- Rear wall of a deep desk drawer, and the part by which the drawer is locked.
- Datum: the surface the drawer runs on; middle of its width.
- Sides: 12 thick, inner faces 272.4 mm apart, top edges at 129 mm. Each has a groove 6 deep and 5.2 wide, starting 6 mm from its rear end.
- Bottom: 6 mm plywood, its top at 13 mm. It must slide in from the rear after the rest is glued.
- Lock: a steel hook 3 mm thick comes from behind on the middle line. Its arm lies at 102 to 112 mm, with a barb up to 119 mm that must catch inside the drawer. To release, it drops 9 mm, and it may drop 12.
- A locked drawer may be pulled with 50 N.
- 120 a year; it is not seen in use.

The hook sets the main feature: a 25 mm round hole, centred at 101.5 mm. Its top is at 114 mm, so the raised barb overlaps the wood by 5 mm. When it drops 9 mm, its tip is at 110 and passes with 4 mm to spare. Even at 12 mm the arm clears the lower edge. A round hole is quick to rout and has no corners to split from.

Above it 15 mm of wood remains. A 50 N pull bears on 5 x 3 mm, or 3.3 MPa, which oak takes across the grain, so the wall is oak, 10 mm thick.

Its lower edge stops at 13 mm, so the bottom can slide in beneath it. Tongues 5 mm thick and 5.5 long fit the sides' grooves. The pull of the lock therefore bears on wood at the corners too. It is left without varnish.

CAD program (FreeCAD, mm):

```python
"""Bottom drawer back."""

import FreeCAD as App
import Part
from FreeCAD import Vector

WIDTH = 1340
KNEEHOLE = 576
POST_W = 42
OUTER_X, INNER_X = (WIDTH - POST_W) / 2, (KNEEHOLE + POST_W) / 2
OPENING = OUTER_X - INNER_X - POST_W
END_GAP = 0.5
DRAWER_H = 132
HOOK_HOLE, HOOK_RIM = 25, 15  # in a drawer's back, and the wood over it
DRAWER_GAP = 0.8
BOX_T, BOX_BACK_T, BOTTOM_T, BOTTOM_Z, BOX_DROP = 12, 10, 6, 7, 3
LOCK_TONGUE = 5
DADO = 6


def block(x, y, z):
    """A box between two values on each axis; one number means so far to either side."""
    spans = [s if isinstance(s, tuple) else (-s, s) for s in (x, y, z)]
    return Part.makeBox(*(b - a for a, b in spans), Vector(*(a for a, b in spans)))


def inside(width):
    """Half the clear width of a drawer."""
    return width / 2 - DRAWER_GAP - BOX_T


z = (BOTTOM_Z + BOTTOM_T, DRAWER_H - BOX_DROP)
result = block(inside(OPENING), (-BOX_BACK_T, 0), z).fuse(
    block(inside(OPENING) + DADO - END_GAP, (-LOCK_TONGUE, 0), z)
)
hook_hole = Vector(0, 0, DRAWER_H - BOX_DROP - HOOK_RIM - HOOK_HOLE / 2)
result = result.cut(
    Part.makeCylinder(HOOK_HOLE / 2, BOX_BACK_T, hook_hole, Vector(0, -1, 0))
).removeSplitter()
Part.show(result)
```
